This bar steers the front wheels of a 300 kg driverless car; 60 are needed a year. Measured from its middle and axis, it slides 41.5 mm each way in two 20 mm bushes that lie 96 to 107.5 mm out, with their 1.5 mm outer flanges. A pinion of module 2 with 18 teeth, a 20° pressure angle and a 20 mm face stands with its axis 26 mm to one side, and drives with up to 22 N m. Opposite it, a sprung round pad 18.4 mm across presses the bar into mesh and must keep it from rolling.

At 185 mm each side an upright M10 bolt holds a tie rod's ball, centred 20 mm below the axis; the spacer over the ball ends 7 mm below the axis. Stop collars with a 20 mm bore clamp on from 149 to 159 mm. Bellows and grease keep most dirt out.

At 22 N m the pinion pushes with 22 / 0.018 = 1,220 N. If one tie rod takes it all, its ball 20 mm below the axis bends the end with 24 N m. At the 10.2 mm bolt hole, between flats 14 mm apart, that gives about 115 N/mm², which C45 bears easily.

The bar is turned, 400 mm long and 19.92 mm across, for a running fit in the bushes. Seventeen gaps are milled one by one with a module 2 rack cutter. The toothed length ends about 53 mm from the middle, so at full travel it stops 2 mm short of the bushes and never saws at their lining. A flat 104 mm long, milled 7 mm behind the axis, gives the pad a face that stops the bar rolling.

The teeth are hardened, the bar is ground, and hard chrome protects the part that slides.

CAD program (OpenSCAD, mm):

```openscad
// Rack. It lies along z, with its teeth toward +x, a flat for the yoke behind them, and a drilled flat at each end.

$fn = 96;

KINGPIN_Y = 380;
STEERING_ARM = [92, 30];
TIE_ROD_L = 165;
BALL_SPACER = 6;
RACK_D = 20;
RACK_FLAT = 14;
RACK_END = 15;
RACK_PITCH_LINE = 8;
RACK_GAPS = 17;
RACK_BALL_Y = KINGPIN_Y - STEERING_ARM[1] - TIE_ROD_L;
RACK_PLAY = 0.08;
BALL_SLEEVE = [14, 10.2, BALL_SPACER, 0.3];
MODULE = 2;
BACKLASH = 0.1;
RACK_BACK = 7;
RACK_BACK_L = 104;
SIDES = [-1, 1];
CHAMFER = 1;
eps = 0.01;

PRESSURE = 20;

pitch = PI * MODULE;
slope = tan(PRESSURE);

module bar(r, l, c) {
    rotate_extrude()
        polygon([
            [0, -l / 2], [r - c, -l / 2], [r, -l / 2 + c],
            [r, l / 2 - c], [r - c, l / 2], [0, l / 2]
        ]);
}

function gap_half(h) = pitch / 4 + BACKLASH / 2 + h * slope;

module gap() {
    h = 1.25 * MODULE;
    polygon([
        [RACK_PITCH_LINE + h, -gap_half(h)],
        [RACK_PITCH_LINE - h, -gap_half(-h)],
        [RACK_PITCH_LINE - h, gap_half(-h)],
        [RACK_PITCH_LINE + h, gap_half(h)]
    ]);
}

difference() {
    bar((RACK_D - RACK_PLAY) / 2, 2 * (RACK_BALL_Y + RACK_END), CHAMFER);

    // tooth gaps
    rotate([90, 0, 0])
        linear_extrude(2 * RACK_D, center = true)
            for (i = [0 : RACK_GAPS - 1])
                translate([0, (i - (RACK_GAPS - 1) / 2) * pitch])
                    gap();

    // flats at the ends
    for (a = SIDES, b = SIDES)
        translate([0, a * (RACK_FLAT + RACK_D) / 2, b * (RACK_BALL_Y + eps / 2)])
            cube([RACK_D, RACK_D, 2 * RACK_END + eps], center = true);

    // flat for the yoke
    translate([-RACK_BACK - RACK_D / 2, 0, 0])
        cube([RACK_D, RACK_D, RACK_BACK_L], center = true);

    // holes for the ball sleeves
    for (b = SIDES)
        translate([0, 0, b * RACK_BALL_Y])
            rotate([90, 0, 0])
                cylinder(d = BALL_SLEEVE[1], h = 2 * RACK_D, center = true);
}
```
